We need a housing that carries a small vertical spindle and its motor under the deck of a wafer aligner. Datum: spindle axis, z 0 at the housing's lower end, mm.

- Deck above: face at z 61, bore ø34, 9 deep, M3 threads at radius 30, 45° and every quarter turn.
- Upper bearing ø22 x 6, underside at z 57.5. A cap clamps its outer ring, with its rim's underside at z 66.5 and three M2.5 screws at radius 14, the first at 90°.
- Lower bearing ø19 x 5, underside at z 28.5, free to slide on a wave washer ø18.6/15.3, 1 high.
- A ø13.5 neck turns below it, on a ø19 collar that turns too, with its top at z 24.5.
- Stator ø40, z 12 to 20, bonded in; windings ø37 up to z 23.6; leads out at 45°, z 5.5.
- End cap below: spigot ø40 x 1.5, four M2.5 at radius 23, from 0°.

A knock puts 197 N on the upper bearing and 97 N on the lower. Stay within 27.5 of the axis at front, back and both sides. Yearly need: 300.

Bearings and stator share one axis, so they share one turned piece of 6061. The bearing bores and the spigot are cut in one chucking, which keeps them in line with each other and with the deck.

The bore steps from 22.003 to 19.007 mm. The step carries the upper outer ring, and the looser lower bore lets its ring slide. A 2.5 mm lip with a 16 mm hole holds the wave washer and clears the turning neck by 1.25 mm and the collar under it by 0.5 mm.

Below, a 52 mm can leaves a 6 mm wall round the stator, enough for the end cap's threads at radius 23. Between can and flange the outside drops to 34 mm to save mass.

The 68 mm flange is milled to 53 square, which keeps it 26.5 mm from the axis at front, back and both sides. The top ends at 66.4, 0.1 below the cap's rim, so the cap presses on the bearing first. A notch 10 wide and 9 high lets the leads out.

The model, in build123d:

```python
"""Spindle housing. Both bearings sit in a stepped bore above, the stator in the can below."""

import math
from build123d import *

LOW, HIGH = (Align.CENTER, Align.CENTER, Align.MIN), (Align.CENTER, Align.CENTER, Align.MAX)
PITCH = {2: 0.4, 2.5: 0.45, 3: 0.5, 4: 0.7, 5: 0.8}  # metric coarse threads
CLEAR = {2: 2.4, 2.5: 2.9, 3: 3.4, 4: 4.5, 5: 5.5}  # clearance holes
LEAD = 0.4  # lead-in chamfer of seats and spigots


def ring(r, count, start=0, x=0, y=0):
    return [(x + r * math.cos(a), y + r * math.sin(a)) for a in (math.radians(start + k * 360 / count) for k in range(count))]


DECK_Z = 145
TOP_T = 12
TOP_Z = DECK_Z - TOP_T
PILOT_D = 34
BEARING_OD = 22
LOWER_OD = 19
BEARING_BORE = BEARING_OD + 0.003
LOWER_BORE = LOWER_OD + 0.007
UPPER_Z, LOWER_Z = 129.5, 100.5
WAVE_H = 1
CAP_GAP = 0.1  # under the cap's rim, so that the screws press its spigot on the outer ring
CAP_Z = 138.5
CAP_SCREW_R = 14
CAP_THREAD = 6.5
FLANGE_T = 4
FLANGE_D = 68
FLANGE_AF = 53
FLANGE_SCREW_R = 30
CAN_Z, CAN_D, CAN_H, LIP_D, LIP_H = 72, 52, 28, 16, 2.5
MOTOR_OD = 40
STATOR_Z, STATOR_SEAT_D, WINDING_ROOM_D = 92, MOTOR_OD + 0.05, 38.4
LEAD_ANGLE = 45
LEAD_NOTCH_W = 10
LEAD_NOTCH_H = 9
END_SCREW_R = 23
END_THREAD = 6


def on(z, points):
    return Locations(*[(x, y, z) for x, y in points])


def under(z, points):
    return Locations(*[Location((x, y, z), (180, 0, 0)) for x, y in points])


def drilled(d, depth):
    Cylinder(d / 2, depth, align=HIGH, mode=Mode.SUBTRACT)


def core_depth(d, depth):
    """How deep the tap drill goes for a blind thread."""
    return round(depth + 1.7 * PITCH[d], 1)


def tapped(d, depth):
    drilled(d, depth)
    drilled(d - PITCH[d], core_depth(d, depth))


def stepped(*points):
    """A turned contour from points (diameter, z) or (diameter, z, chamfer), as (radius, z) with the chamfers cut."""
    plain, out = [Vector(p[0] / 2, p[1]) for p in points], []
    for k, p in enumerate(points):
        ends = [plain[k] + (plain[j] - plain[k]).normalized() * p[2] for j in (k - 1, (k + 1) % len(points))] if len(p) > 2 else [plain[k]]
        out += [(round(e.X, 4), round(e.Y, 4)) for e in ends]
    return out


def turned(contour):
    with BuildSketch(Plane.XZ) as sketch:
        Polygon(*contour, align=None)
    revolve(sketch.sketch, Axis.Z)


HOUSING_L, HOUSING_FACE, HOUSING_STEP, HOUSING_LIP, HOUSING_SEAT = (z - CAN_Z for z in (CAP_Z - CAP_GAP, TOP_Z, UPPER_Z, LOWER_Z - WAVE_H, STATOR_Z))
SPIGOT_D = PILOT_D - 0.03
HOUSING_CONTOUR = stepped((STATOR_SEAT_D, HOUSING_SEAT), (STATOR_SEAT_D, 0, LEAD), (CAN_D, 0, LEAD), (CAN_D, CAN_H), (PILOT_D, CAN_H), (PILOT_D, HOUSING_FACE - FLANGE_T),
                          (FLANGE_D, HOUSING_FACE - FLANGE_T), (FLANGE_D, HOUSING_FACE), (SPIGOT_D, HOUSING_FACE), (SPIGOT_D, HOUSING_L, LEAD), (BEARING_BORE, HOUSING_L, LEAD),
                          (BEARING_BORE, HOUSING_STEP), (LOWER_BORE, HOUSING_STEP, 0.3), (LOWER_BORE, HOUSING_LIP), (LIP_D, HOUSING_LIP), (LIP_D, HOUSING_LIP - LIP_H),
                          (WINDING_ROOM_D, HOUSING_LIP - LIP_H), (WINDING_ROOM_D, HOUSING_SEAT))
FLANGE_SCREWS = ring(FLANGE_SCREW_R, 4, 45)
CAP_SCREWS = ring(CAP_SCREW_R, 3, 90)
END_SCREWS = ring(END_SCREW_R, 4)

with BuildPart() as part:
    turned(HOUSING_CONTOUR)
    Box(FLANGE_AF, FLANGE_AF, HOUSING_L, align=LOW, mode=Mode.INTERSECT)
    with on(HOUSING_FACE, FLANGE_SCREWS):
        drilled(CLEAR[3], FLANGE_T)
    with on(HOUSING_L, CAP_SCREWS):
        tapped(2.5, CAP_THREAD)
    with under(0, END_SCREWS):
        tapped(2.5, END_THREAD)
    with PolarLocations((CAN_D + MOTOR_OD) / 4, 1, LEAD_ANGLE):
        Box(CAN_D - MOTOR_OD, LEAD_NOTCH_W, LEAD_NOTCH_H, align=LOW, mode=Mode.SUBTRACT)

result = part.part
```
